Structural base of a server processor heatsink; 50,000 a year. Datum: socket centre on the processor lid's face, z up, y along the air, mm.

- Four M4 posts at (±29.4, ±49.1) pull it down, 1,300 N in all, onto a 54 x 80 x 1.5 copper plate on the lid; the plate must stay flat
- Five U-shaped heat pipes lie on that plate, flattened to 7.7 x 3, at x = 0, ±8.4, ±16.8. They come in from below; 6 mm legs rise at y = ±47.5 (x = ±8.4) and ±32 (the others), bend radius 13.5
- Carries two fin stacks at z = 17.5, from y = ±15.7 outward, 74 wide; no air may pass under them
- Fan stands between them from z = 5.7; its brackets take M2 screws at (±34.2, −3) and have wings at x = ±38 down to z = 32.2
- Corner retainers: 1.8 pegs at (±34.2, ±53.4) and (±25.1, ±44.3)
- Wire axles at x = ±22.1, z = 7.6; their cranks pass the ends and swing 38° outward underneath
- Lifted by hand at its sides

The pipes need openings just where the plate needs backing. So I keep a 4.5 mm plate with windows for the legs, and a bridge 1.15 mm thick over the flattened pipes. Two beams, 3 mm wide at the root and 11.8 high, tie the bridge to the side walls. They end at z = 17.5, so they also carry the stacks and block the air under them.

The walls taper from 2 to 1.1 mm and rise 25.5 mm, which stops 1 mm below the bracket wings and gives fingers a grip.

Die-cast A380 makes all this in one pull, with 1 to 3 degrees of draft. The crank pockets have 1 degree on their faces square to y too: upright and 3.2 mm deep, these would drag on the die. So the pockets narrow from 4 mm at the mouth to 3.9 at the roof, and the lugs' outer walls get no thinner. The 0.3 mm deep plate seat, the bridge's underside and the holes are machined, and nickel plating takes solder. Post holes are 4.8 mm, countersunk to 6 to find the posts. Ribs 1.2 mm high bear the wire axles from below. Sloped pockets let the cranks swing and stop them, and hollows underneath take the peg heads.

The part in CadQuery (millimetres):

```python
"""Base. Here z = 0 is its underside, 1.2 above the lid's face. With stock under the bridge, it is the casting before it is machined."""

from math import cos, radians, tan
import cadquery as cq

LENGTH, WIDTH, BASE_T = 113, 78, 4.5
DRAFT = 1
TONGUE_W, LUG_X, NOTCH_Y, CORNER_Y, KEY = 35, 25.6, 52.4, 55.3, 3.8  # two corners are cut off by KEY
POCKET_Y, POCKET_W, POCKET_H = 53.5, 4, 3.2  # notches and lugs are hollowed underneath for the swing of the wire's crank
WALL_T, WALL_H, WALL_STEP, WALL_END, WALL_R, ROOT_R = 2, 30, 22, 16.7, 1.5, 0.5
RELIEF_X, RELIEF_W, RELIEF_Y, RELIEF_H = 31.7, 4.8, 50, 2
MARK_D, MARK_Y, MARK_DEEP = 6.3, 51.2, 0.3
NUT_X, NUT_Y = 29.4, 49.1  # over the four posts of the LGA4189 bolster plate
POST_HOLE = 4.8
POST_MOUTH = 6
BED_W, BED_L, BED_Z, SOLDER = 42.4, 71, 0.3, 0.05  # the pipes come in from below, and solder fills the gaps round them
SLOT_W, SLOT_END = 8.4, 50.8
BEAM_T = 3  # two beams stiffen the bridge over the pipes, carry the stacks and shut the air's way under them
RIB_W, RIB_L = 1.2, 6  # bears the wire's axle
PLATE_W = 54
PLATE_L = 80
PLATE_R = 7
PLATE_PLAY = 0.2
PIPE_PITCH = 8.4
FLAT_T = 3
LONG_X = (-PIPE_PITCH, PIPE_PITCH)
FIN_T, FIN_PITCH, FINS = 0.35, 1.65, 30
FIN_IN = 15.7
FIN_STEP = 40.3
STACK_H = (FINS - 1) * FIN_PITCH + FIN_T
FAN_S = 60
FOOT_Y = -3
SCREW_X = 34.2
SCREW_D = 2
WIRE_D = 1.4
SWING = 38
AXLE_X, AXLE_Z = -7.3, 1.9
PEG_HOLE = 2
PEG_POCKET = 4.6
PEGS = ((4.8, -4.3), (-4.3, 4.8))
BRIDGE_Y, BRIDGE_Z = FIN_IN + BEAM_T + ROOT_R + 0.1, BED_Z + FLAT_T + SOLDER  # the bridge's ends locate the short pipes by their bends
CORNERS = ((1, -1), (-1, 1), (-1, -1), (1, 1))  # two right-hand sets, then two left-hand ones
POSTS = [(sx * NUT_X, sy * NUT_Y) for sx, sy in CORNERS]
PEG_HOLES = [(sx * (NUT_X + x), sy * (NUT_Y - y)) for sx, sy in CORNERS for x, y in PEGS]
SCREW_HOLES = [(SCREW_X, FOOT_Y), (-SCREW_X, FOOT_Y)]


def rounded(width, length, r, height, taper=0, at=(0, 0)):
    """A block with rounded corners, standing on the floor."""
    outline = cq.Sketch().rect(width, length).vertices().fillet(r)
    return cq.Workplane(origin=(at[0], at[1], 0)).placeSketch(outline).extrude(height, taper=taper)


def opening(width, length, r, taper, at=(0, 0)):
    """The room of an opening through the base: it has its size at the top and widens downwards."""
    grow = BASE_T * tan(radians(taper))
    return rounded(width + 2 * grow, length + 2 * grow, r + grow, BASE_T, taper, at)


def cones(points, r1, r2, height):
    cone = cq.Solid.makeCone(r1, r2, height)
    return cq.Workplane().pushPoints(points).eachpoint(lambda loc: cone.moved(loc))


def pipe_bed(stock=0):
    """The room for the flattened pipes: open at both ends for their legs, and bridged over the processor's die."""
    bed = opening(BED_W, BED_L, 2, 3 * DRAFT)
    for x in LONG_X:
        bed = bed.union(opening(SLOT_W, 2 * SLOT_END, 2, 3 * DRAFT, (x, 0)))
    bridge = (
        cq.Workplane(origin=(0, 0, BASE_T))
        .rect(WIDTH, 2 * BRIDGE_Y)
        .extrude(BRIDGE_Z - stock - BASE_T, taper=3 * DRAFT)
    )
    return bed.cut(bridge)


stock = 0

x, y = WIDTH / 2, LENGTH / 2
deck = cq.Workplane(origin=(0, 0, BASE_T))

top = FIN_STEP - 0.3
profile = (
    cq.Sketch()
    .polygon([
        (-CORNER_Y, 0), (CORNER_Y - KEY, 0), (CORNER_Y - KEY, WALL_END), (FIN_STEP, WALL_STEP), (top, WALL_H),
        (-top, WALL_H), (-FIN_STEP, WALL_STEP), (-CORNER_Y, WALL_END), (-CORNER_Y, 0),
    ])
    .vertices(">Y")
    .fillet(WALL_R)
)
wall = (
    cq.Workplane(origin=(x - WALL_T / 2, -KEY / 2, BASE_T))
    .rect(WALL_T, 2 * CORNER_Y - KEY)
    .extrude(WALL_H - BASE_T, taper=DRAFT)
    .intersect(cq.Workplane("YZ").placeSketch(profile).extrude(x))
)

# plate with two corners cut off, then the tongues and lugs at its ends
base = (
    deck.polyline([
        (-x, KEY - CORNER_Y), (KEY - x, -CORNER_Y), (x, -CORNER_Y),
        (x, CORNER_Y - KEY), (x - KEY, CORNER_Y), (-x, CORNER_Y),
    ])
    .close()
    .extrude(-BASE_T, taper=DRAFT)
)
base = base.union(
    cq.Workplane(origin=(0, 0, BASE_T)).rect(2 * NUT_X, LENGTH).extrude(-BASE_T, taper=DRAFT)
)
for sx, sy in CORNERS:
    notch = (sx * (TONGUE_W / 2 + LUG_X) / 2, sy * (NOTCH_Y + 5))
    base = base.cut(opening(LUG_X - TONGUE_W / 2, 10, 1, DRAFT, notch))
base = base.faces("<Z").edges("<X or >X").fillet(WALL_R)
base = base.union(wall).union(wall.rotate((0, 0, 0), (0, 0, 1), 180))

# beams from wall to wall
beams = (
    cq.Workplane(origin=(0, 0, BASE_T))
    .pushPoints([(0, -FIN_IN - BEAM_T / 2), (0, FIN_IN + BEAM_T / 2)])
    .rect(WIDTH - WALL_T, BEAM_T)
    .extrude(FAN_S - STACK_H, taper=2 * DRAFT)
)
base = base.union(beams)
roots = cq.selectors.BoxSelector(
    (WALL_T / 2 - x, -NUT_Y, BASE_T - 0.01), (x - WALL_T / 2, NUT_Y, BASE_T + 0.01)
)
base = base.edges(roots).fillet(ROOT_R)
base = base.cut(pipe_bed(stock))

ribs = (
    cq.Workplane(origin=(0, 0, BASE_T))
    .pushPoints([(sx * (NUT_X + AXLE_X), sy * NUT_Y) for sx, sy in CORNERS])
    .rect(RIB_W, RIB_L)
    .extrude(AXLE_Z - WIRE_D / 2, taper=3 * DRAFT)
)
base = base.union(ribs)

# the unlocked crank stops on the pocket's slope
slope = tan(radians(SWING))
head = NUT_X + AXLE_X + AXLE_Z * slope + WIRE_D / 2 / cos(radians(SWING))
heel = NUT_X + AXLE_X - WIRE_D
pockets = (
    cq.Workplane("XZ")
    .polyline([
        (heel, 0), (head + BASE_T * slope, 0),
        (head + (BASE_T - POCKET_H) * slope, POCKET_H), (heel + 0.2, POCKET_H),
    ])
    .close()
    .extrude(POCKET_W, both=True)
    .mirror("YZ", union=True)
    # POCKET_W at the mouth, with draft on the faces square to y
    .intersect(cq.Workplane().rect(WIDTH, POCKET_W).extrude(BASE_T, taper=DRAFT))
)
base = base.cut(pockets.translate((0, -POCKET_Y, 0))).cut(pockets.translate((0, POCKET_Y, 0)))

# room for the staked pegs
for sx, sy in CORNERS:
    wide = RELIEF_W + (2 * KEY if sx == sy else 0)
    relief = (sx * (RELIEF_X + wide / 2), sy * (RELIEF_Y + 5))
    base = base.cut(rounded(wide, 10, 2.2, RELIEF_H, 3 * DRAFT, relief))
base = base.cut(cones(PEG_HOLES[1::2], PEG_POCKET / 2, PEG_POCKET / 2 - 0.2, RELIEF_H))

# ejector marks
marks = (
    cq.Workplane(origin=(0, 0, BASE_T))
    .pushPoints([(0, MARK_Y), (0, -MARK_Y)])
    .circle(MARK_D / 2)
    .extrude(MARK_DEEP, both=True)
)
base = base.cut(marks)

if not stock:
    # seat of the contact plate
    base = base.cut(rounded(PLATE_W + 2 * PLATE_PLAY, PLATE_L + 2 * PLATE_PLAY, PLATE_R + PLATE_PLAY, BED_Z))
    for holes, d in ((POSTS, POST_HOLE), (PEG_HOLES, PEG_HOLE), (SCREW_HOLES, SCREW_D)):
        base = base.cut(cq.Workplane().pushPoints(holes).circle(d / 2).extrude(BASE_T))
    base = base.cut(cones(POSTS, POST_MOUTH / 2, 0, POST_MOUTH / 2))

result = base
```
